Four of these a year join gear motor, wheel and bearings in a rover's drives. Distances run outboard from the inner bearing's inboard face, in mm.

- Motor shaft: 12 mm with a 4 x 4 x 25 key, ending at 23; the motor's pilot ends at -5.
- Inner bearing: 20 mm bore, 0 to 16. It locates the axle both ways.
- Drive flange: 20 mm bore, 22.5 to 47, keyway 6 wide and 12.8 from the axis; it must seat at 22.5.
- Wheel: 20 mm bore, 47 to 110.
- Outer bearing: 15 mm bore, 121 to 134, its inner ring clamped by an M6 screw and washer.
- Two of the four carry an encoder on an 8 mm shoulder screw, M6, which must run true.
- To free the wheel, the axle draws out inboard with its inner bearing.
- Loads: 25 N m, and 1,270 N radial at 72.
- Dust and wet grass.

Drawing out inboard sets the order of diameters: beyond the collar, nothing gets larger toward the outer end. From one bar of 304, which stands wet grass unpainted, I turn a 20 mm bearing seat, a 24 mm collar, a 20 mm wheel seat and a 15 mm journal.

The inner bearing sits between the collar and a circlip groove. The collar's other face stops the flange at 22.5 mm. The axle ends 0.3 mm inside the outer bearing's face, so the washer clamps the ring and not the axle.

The motor shaft slides into a 12 mm socket, 30 mm deep. Its key is the hardest-worked place: 25 / 0.006 = 4,170 N on 1.5 x 21 mm is 132 MPa, against a yield of 205. Wheel load bends the solid 20 mm part with 37.7 N m, or 48 MPa.

A reamed 8 mm pilot ahead of the M6 thread centres the encoder's screw. All four axles have it, so there is one kind to make.

CAD program (OpenSCAD, mm):

```openscad
// Axle.
// With its inner bearing and key it draws out inboard, so that the wheel comes off.
// z points outboard from the axle's inboard end, which lies 4 mm inboard of the inner bearing's inboard face.
// Sizes named _Y are distances from the rover's centre plane.

$fn = 96;
eps = 0.01;

WHEEL_Y = 354;
RIM_SEAT = 25;
INNER_BEARING = [20, 42, 16];
OUTER_BEARING = [15, 42, 13];
// g6 through wheel and outer bearing, k5 in the inner one
AXLE_D = 20;
AXLE_PLAY = 0.02;
AXLE_TIGHT = 0.01;
AXLE_COLLAR_D = 24;
AXLE_FROM_Y = 278;
AXLE_R = (AXLE_D - AXLE_PLAY) / 2;
SEAT_R = (INNER_BEARING[0] + AXLE_TIGHT) / 2;
JOURNAL_R = (OUTER_BEARING[0] - AXLE_PLAY) / 2;
CLIP_GROOVE_D = 19;
CLIP_GROOVE_W = 1.3;
AXLE_SOCKET_L = 30;
AXLE_TAP_L = 20;
AXLE_PILOT_D = 8;  // H7, in the axle's end; it centres an encoder's shoulder screw
AXLE_PILOT_L = 7;
MOTOR_KEY = [4, 4, 25];
MOTOR_KEYWAY = 7.8;
RUN_OUT_D = 5;
WHEEL_KEY = [6, 6, 18];
WHEEL_KEY_Y = 319.5;
WHEEL_KEY_FLOOR = 6.5;
FLANGE_L = 24.5;
MOTOR_SHAFT_D = 12;
SPIGOT_H = 2;
INNER_ARCH_Y = 297;
OUTER_ARCH_Y = 409;
HUB_SHOULDER_T = 2;
OUTER_HUB_TO = 9;
INNER_HUB_FROM = -17;
PLATE_Y = INNER_ARCH_Y + INNER_HUB_FROM;
HUB_FACE_Y = OUTER_ARCH_Y + OUTER_HUB_TO;
INNER_BEARING_Y = PLATE_Y + SPIGOT_H;
OUTER_BEARING_Y = HUB_FACE_Y - HUB_SHOULDER_T - OUTER_BEARING[2];
END_WASHER_Y = OUTER_BEARING_Y + OUTER_BEARING[2];
FLANGE_Y = WHEEL_Y - RIM_SEAT - FLANGE_L;
AXLE_GROOVE_Z = INNER_BEARING_Y - CLIP_GROOVE_W - AXLE_FROM_Y;
AXLE_SEAT_Z = INNER_BEARING_Y + INNER_BEARING[2] - AXLE_FROM_Y;
AXLE_COLLAR_Z = FLANGE_Y - AXLE_FROM_Y;
AXLE_KEY_Z = WHEEL_KEY_Y - AXLE_FROM_Y;
AXLE_JOURNAL_Z = OUTER_BEARING_Y - AXLE_FROM_Y;
AXLE_L = END_WASHER_Y - 0.3 - AXLE_FROM_Y;

// Revolves a half section (radius, z) about z.
module turn(points) {
    rotate_extrude() polygon(points);
}

// A round-ended key, or its seat, along z; it stands on the yz plane and rises towards -x.
module key(size) {
    width = size[0];
    height = size[1];
    length = size[2];
    rotate([0, -90, 0])
        linear_extrude(height)
            hull()
                for (side = [-1, 1])
                    translate([side * (length - width) / 2, 0]) circle(d = width);
}

module axle() {
    r = AXLE_R;
    socket = MOTOR_SHAFT_D / 2;
    collar = AXLE_COLLAR_D / 2;
    pilot = AXLE_PILOT_D / 2;
    floor = AXLE_L - AXLE_PILOT_L;

    difference() {
        turn([
            [socket + 0.5, 0], [SEAT_R - 0.5, 0], [SEAT_R, 0.5], [SEAT_R, AXLE_SEAT_Z],
            [collar, AXLE_SEAT_Z], [collar, AXLE_COLLAR_Z], [r, AXLE_COLLAR_Z],
            [r, AXLE_JOURNAL_Z - 0.5], [r - 0.5, AXLE_JOURNAL_Z],
            [JOURNAL_R, AXLE_JOURNAL_Z], [JOURNAL_R, AXLE_L - 1], [JOURNAL_R - 1, AXLE_L],
            [pilot + 0.3, AXLE_L], [pilot, AXLE_L - 0.3], [pilot, floor],
            [pilot - 0.1, floor], [pilot - 0.1, floor - 0.7],
            [3, floor - 1.2], [3, AXLE_L - AXLE_TAP_L], [2.5, AXLE_L - AXLE_TAP_L],
            [2.5, AXLE_L - AXLE_TAP_L - 4], [0, AXLE_L - AXLE_TAP_L - 5.5],  // M6
            [0, AXLE_SOCKET_L + 4.5], [socket - 0.1, AXLE_SOCKET_L + 1],
            [socket - 0.1, AXLE_SOCKET_L], [socket, AXLE_SOCKET_L], [socket, 0.5]
        ]);

        turn([
            [CLIP_GROOVE_D / 2, AXLE_GROOVE_Z], [collar, AXLE_GROOVE_Z],
            [collar, AXLE_GROOVE_Z + CLIP_GROOVE_W], [CLIP_GROOVE_D / 2, AXLE_GROOVE_Z + CLIP_GROOVE_W]
        ]);

        // the keyway runs out here
        translate([0, 0, AXLE_SOCKET_L])
            rotate([0, 90, 0])
                cylinder(d = RUN_OUT_D, h = collar);

        translate([0, -MOTOR_KEY[0] / 2, -eps])
            cube([MOTOR_KEYWAY, MOTOR_KEY[0], AXLE_SOCKET_L + eps]);

        translate([-WHEEL_KEY_FLOOR, 0, AXLE_KEY_Z])
            key(WHEEL_KEY);
    }
}

axle();
```
